Two of these tie the side rails of a student robot together and carry what the team builds on top. We make 1,000 robots a year, so 2,000 pieces.

From the middle of the piece, vertical 10-32 screws hold it at ±133.35 and ±146.05 mm. Each clamps with about 2 kN through its full height. The screws are bought for a height of 12.7 mm here. One piece lies flat on the rails; the other stands on round spacers of 12 mm diameter. The wheels turn just beyond the ends, so nothing may pass ±158 mm.

The worst load is 130 N at mid-span, three times that in a bump. Teams attach brackets anywhere along it, from above or from the side, with 10-32 screws on a 12.7 mm grid. The robot has a tight mass limit and is used indoors.

A 12.7 mm square tube in 6061-T6 matches the screws and gives brackets a flat face on every side. It is sawn to 304.8 mm, which is 24 grid pitches and ends 5.6 mm short of the wheels' limit. Then 24 holes of 5.1 mm are drilled through it both ways, at the same stations, so a bracket fits from above or from the side.

That leaves the weakest section at a hole. With 1.6 mm walls it keeps about 149 mm³ of section modulus. The holes nearest the middle lie at 6.35 mm, where 65 N x 127 mm = 8,255 N mm gives 55 MPa. A bump makes it 166 MPa, against about 240 at yield. A solid bar would be stronger but weigh more than twice as much.

Under a 7.9 mm screw head, 2 kN on the ring around the hole is 70 MPa, so no washer is needed.

The part in CadQuery (millimetres):

```python
"""Cross tube."""

import cadquery as cq

INCH = 25.4
GRID = INCH / 2
GRID_HOLE = 5.1
TUBE, TUBE_WALL, TUBE_HOLES = GRID, 1.6, 24
TUBE_L = TUBE_HOLES * GRID

tube = (
    cq.Workplane("YZ")
    .rect(TUBE, TUBE)
    .rect(TUBE - 2 * TUBE_WALL, TUBE - 2 * TUBE_WALL)
    .extrude(TUBE_L / 2, both=True)
)
for plane in ("XY", "XZ"):
    holes = (
        cq.Workplane(plane)
        .rarray(GRID, GRID, TUBE_HOLES, 1)
        .circle(GRID_HOLE / 2)
        .extrude(TUBE, both=True)
    )
    tube = tube.cut(holes)

result = tube
```
